Two side members carry the back cushion of a tilt table. They run between a cross member at the hips, which is hinged and driven, and another at the head end. Lengths are from the hip member's face.

- The head-end member's face is at 1,015 mm. Both cross members are 40 mm high.
- The cushion's board lies on top, flush with the cross members, and takes an M6 screw from below at 45 mm and at 965 mm.
- Other members join the sides at 185, 570 and 665 mm.
- Worst load: a helper sits on the head end, 1 kN at 965 mm, shared by the two members. Only the hip end is held.
- 200 needed a year; indoor use.

Each member is a cantilever with 500 N at 965 mm. Rectangular tube 30 x 40 x 3 mm stands on edge, as high as the cross members, so the frame is flat on top and every tube end is cut square. The piece is only sawn to 1,015 mm and drilled.

The cushion screws decide the weak spot. Each needs a 6.6 mm hole in the upper wall and a 12 mm hole below it, which lets the screw's head and the key through. The first pair is 45 mm from the root, where the moment is 500 x 920 = 460 Nm. With the holes taken out, the section modulus is about 2,730 mm³, and the stress 168 MPa. That is under half the yield of S355; in S235 it would be over 70%.

The sides stay undrilled, because the other members are welded on.

The model, in CadQuery:

```python
"""Back tube. y runs from the hips to the head end, z up to the cushion.

The hip member's face, from which the brief measures, is at y = 535; the cushion's board lies at z = 75.
"""

import cadquery as cq

WALL = 3
TUBE_R = 4
BACK_X, BACK_Y, BACK_Z, BACK_W = 190, (495, 1590), (35, 75), 30
BACK_SCREWS = [(x, y) for x in (-BACK_X, BACK_X) for y in (580, 1500)]
CLEAR = {3: 3.4, 4: 4.5, 5: 5.5, 6: 6.6, 8: 9}


def holes(start, end, diameter, spots):
    """Cutters for holes along z from the face at start."""
    return cq.Workplane("XY", origin=(0, 0, start)).pushPoints(spots).circle(diameter / 2).extrude(end - start)


def tube(start, end, width, height, wall=WALL, at=(0, 0)):
    """Rectangular tube along y, centred on at (x, z)."""
    middle = cq.Workplane("XY", origin=(at[0], (start + end) / 2, at[1]))
    outside = middle.box(width, end - start, height).edges("|Y").fillet(TUBE_R)
    inside = middle.box(width - 2 * wall, end - start, height - 2 * wall).edges("|Y").fillet(TUBE_R - wall)
    return outside.cut(inside)


BACK_MID = sum(BACK_Z) / 2
BACK_H = BACK_Z[1] - BACK_Z[0]

spots = [(0, y) for x, y in BACK_SCREWS if x > 0]

result = (
    tube(BACK_Y[0] + 40, BACK_Y[1] - 40, BACK_W, BACK_H, at=(0, BACK_MID))
    .cut(holes(BACK_Z[1], BACK_Z[1] - WALL, CLEAR[6], spots))
    .cut(holes(BACK_Z[0], BACK_Z[0] + WALL, 12, spots))  # for head and key
)
```
